A suction nozzle floats up and down by 50 mm on the sea bed, and two of these pieces limit its travel. Each stands on the nozzle's yoke, held by an M6 screw that comes up through a 6.6 mm hole and reaches 12 mm above it. Heights run from the yoke's top. With the nozzle hanging, a slit polymer bush of 10 mm bore, 11.6 mm across its lower end and snapped into the boom's guide plate, reaches from 103 to 112. A bought 10 mm shaft collar is to rest on it and stop the fall; the other end of the travel needs a stop too. The lift drive can press the nozzle down with 112 N on each. Grit and salt water all round. Two are needed.

Both stops can sit on one turned piece of 316. The lower part is 14 mm thick and 53 mm high. When the nozzle has risen by 50 mm, this shoulder meets the bush, which starts at 103. It presses on about 25 mm² of polymer with 4.5 MPa. The rod also fills the slit bush, which then cannot close up and drop out.

Above the shoulder the rod is 9.8 mm thick, with 0.2 mm of play in the bush, so that wet grit does not jam it. It takes the 10 mm collar, which can be set anywhere along it. The whole rod is 152 mm long and ends 30 mm above the collar.

The foot has an M6 thread 14 mm deep for the screw's 12 mm. Its 14 mm diameter covers the yoke's hole well. Two flats, 12 mm apart and below the shoulder, let a spanner hold the rod while the screw is tightened.

The model, in CadQuery:

```python
"""Guide rod."""

import math
import cadquery as cq

COARSE = {3: 0.5, 4: 0.7, 5: 0.8, 6: 1, 8: 1.25, 10: 1.5, 12: 1.75, 16: 2}
LEAD_IN = 0.5

RUN_PLAY = 0.2
NOZZLE_DROP, NOZZLE_LIFT = 105, 50  # from the yoke's top up to the guide plate's underside, with the nozzle hanging; and how far the nozzle can rise
ROD_D, ROD_FOOT_D, ROD_L = 10, 14, 152
ROD_FLATS, ROD_FLATS_AT, ROD_FLATS_L = 12, 35, 12  # for a spanner
BARB_L = 2
ROD_STOP = NOZZLE_DROP - BARB_L - NOZZLE_LIFT
ROD_TIP = 1  # chamfer at the top end
THREAD_D, THREAD_DEPTH = 6, 14


def tapped_hole(d, depth):
    """A blind threaded hole, up from the origin. It is drilled three pitches deeper than the thread."""
    pitch = COARSE[d]
    core, deep = (d - pitch) / 2, depth + 3 * pitch
    return (
        cq.Workplane("XZ")
        .polyline([
            (0, 0),
            (d / 2, 0),
            (d / 2, depth),
            (core, depth),
            (core, deep),
            (0, deep + core / math.tan(math.radians(59))),
        ])
        .close()
        .revolve(360, (0, 0), (0, 1))
    )


foot_r, rod_r = ROD_FOOT_D / 2, (ROD_D - RUN_PLAY) / 2

rod = (
    cq.Workplane("XZ")
    .polyline([
        (0, 0),
        (foot_r - LEAD_IN, 0),
        (foot_r, LEAD_IN),
        (foot_r, ROD_STOP - LEAD_IN),
        (foot_r - LEAD_IN, ROD_STOP),
        (rod_r, ROD_STOP),
        (rod_r, ROD_L - ROD_TIP),
        (rod_r - ROD_TIP, ROD_L),
        (0, ROD_L),
    ])
    .close()
    .revolve(360, (0, 0), (0, 1))
)

flats = (
    cq.Workplane("XY", origin=(0, 0, ROD_FLATS_AT))
    .pushPoints([(side * (ROD_FLATS + ROD_FOOT_D) / 2, 0) for side in (-1, 1)])
    .box(ROD_FOOT_D, ROD_FOOT_D, ROD_FLATS_L)
)

result = rod.cut(flats).cut(tapped_hole(THREAD_D, THREAD_DEPTH))
```
